Six posts hold the two decks of a small indoor robot 20 mm apart, with a battery between them. An M3 screw comes up through a 3.2 mm hole in the lower deck, passes along the post and leaves through a 3.4 mm hole in the brittle upper deck, where a nut is tightened to 0.1 N m. That clamps the post with about 170 N, and a hand leaning on the robot can add 41 N. The battery's taped side lies 5.9 mm from the nearest post's axis. One person assembles the robot, and the screws must not drop out while the upper deck is lowered over them. Sixty posts are needed a year.

The screw has to stay up by itself before the nut goes on, so the foot is tapped M3 for 6 mm. Run down on its screw, the post makes a stud that stands on the lower deck. Above the thread the bore opens to 3.2 mm, so that the screw runs free.

Acetal turns and taps cleanly from rod, and sixty pieces a year suit a lathe. At 5 mm diameter the post leaves 3.4 mm to the battery.

The smallest bearing area is at the top, where a 0.2 mm chamfer leaves a 4.6 mm face against the 3.4 mm hole: 7.5 mm². The load of 170 + 41 N gives 28 MPa there, under half of acetal's yield stress.

The part in build123d (millimetres):

```python
"""Deck spacer."""

from build123d import *

UP = (Align.CENTER, Align.CENTER, Align.MIN)
M3 = 3
M3_CLOSE = 3.2
SPACER_D, SPACER_CHAMFER = 5, 0.2
DECK_SPACER_H = 20
SPACER_THREAD = 6  # M3 in the foot, which keeps the screw in place as a stud
height = DECK_SPACER_H
thread = SPACER_THREAD

with BuildPart() as sleeve:
    Cylinder(SPACER_D / 2, height, align=UP)
    chamfer(sleeve.edges().filter_by(GeomType.CIRCLE).group_by(Axis.Z)[-1], SPACER_CHAMFER)
    Hole(M3 / 2)
    with Locations((0, 0, thread)):
        Cylinder(M3_CLOSE / 2, height - thread, align=UP, mode=Mode.SUBTRACT)

result = sleeve.part
```
